A cast hatch closes the service opening in the base of a robot arm and must keep out dust, splashed water and oil mist. Design the seal between the hatch and its flat seat. Measured from the hatch's centre, the rim is 132 mm wide and 182 mm high with 22 mm corners. The rim's land is about 4 mm wide, widening to 15 mm bosses at the screws. The opening behind is 108 × 166 mm with 20 mm corners, and nothing may hang into it. Six M4 screws pass through at (±54, ±80) and (±59.5, 0) mm, and draw the hatch down to 0.8 mm from the seat. Fitters take the hatch off to tension a belt, so the seal is handled and laid back by hand. 1,500 are needed a year.

Oil mist and a flat joint point to nitrile sheet, cut on a steel-rule die. A 1 mm sheet in a 0.8 mm gap is squeezed by a fifth.

The outside follows the hatch's rim. The inside is a plain window of 110 × 170 mm with 24 mm corners, which keeps the rubber just clear of the opening all round. That leaves a frame 11 mm wide at the sides and 6 mm at top and bottom, more than the rim's land needs. The width pays for itself at the screws: all six 4.5 mm holes lie within the frame without separate lobes, with at least 2.2 mm of rubber between hole and window. A broad frame also keeps its shape better in the hand than a 4 mm string would, so it is easier to lay back in place.

The model, in build123d:

```python
"""Hatch gasket, flat on z = 0. Y runs up the hatch, whose centre is at (0, 117)."""

import math
from build123d import *

UP = Vector(0, 0, 1)
GASKET = 1
CLEAR = {3: 3.4, 4: 4.5, 5: 5.5, 6: 6.6, 8: 9, 10: 11}
HATCH_W = 132
HATCH_H = 182
HATCH_R = 22
HATCH_Z = 117
HATCH_SCREWS = [(s * v, HATCH_Z + h) for s in (1, -1) for v, h in ((54, 80), (59.5, 0), (54, -80))]


def oblong(w, h, r, x=0, y=0):
    """A rounded rectangle, as its corner circles."""
    return [(x + a * (w / 2 - r), y + b * (h / 2 - r), r) for a, b in ((1, -1), (1, 1), (-1, 1), (-1, -1))]


def outline(shape, inset=0):
    """A face inside a closed spline through points (x, y), or inside the tangents round circles (x, y, r); r < 0 is hollow. Both run anticlockwise."""
    if len(shape[0]) == 2:
        points = [Vector(p) for p in shape]
        inward = [UP.cross(b - a).normalized() for a, b in zip(points[-1:] + points[:-1], points[1:] + points[:1])]
        return Face(Wire([Edge.make_spline([p + n * inset for p, n in zip(points, inward)], periodic=True, parameters=list(range(len(points) + 1)))]))
    circles = [(Vector(x, y), r - inset) for x, y, r in shape]
    normals = [math.atan2((b - a).Y, (b - a).X) - math.acos((r - s) / (b - a).length) for (a, r), (b, s) in zip(circles, circles[1:] + circles[:1])]
    rim = lambda k, angle: circles[k][0] + Vector(math.cos(angle), math.sin(angle)) * circles[k][1]
    edges = []
    for k, leave in enumerate(normals):
        sweep = (leave - normals[k - 1]) % math.tau - (math.tau if circles[k][1] < 0 else 0)
        edges += [Edge.make_three_point_arc(rim(k, leave - sweep), rim(k, leave - sweep / 2), rim(k, leave)), Edge.make_line(rim(k, leave), rim((k + 1) % len(circles), leave))]
    return Face(Wire(edges))


def pierced(shape, screws, m, window=None):
    with BuildSketch() as sketch:
        add(shape)
        with Locations(screws):
            Circle(CLEAR[m] / 2, mode=Mode.SUBTRACT)
        if window:
            add(window, mode=Mode.SUBTRACT)
    return sketch.sketch


face = pierced(outline(oblong(HATCH_W, HATCH_H, HATCH_R, 0, HATCH_Z)), HATCH_SCREWS, 4, outline(oblong(110, 170, 24, 0, HATCH_Z)))

with BuildPart() as sheet:
    extrude(face, GASKET, dir=UP)

result = sheet.part
```
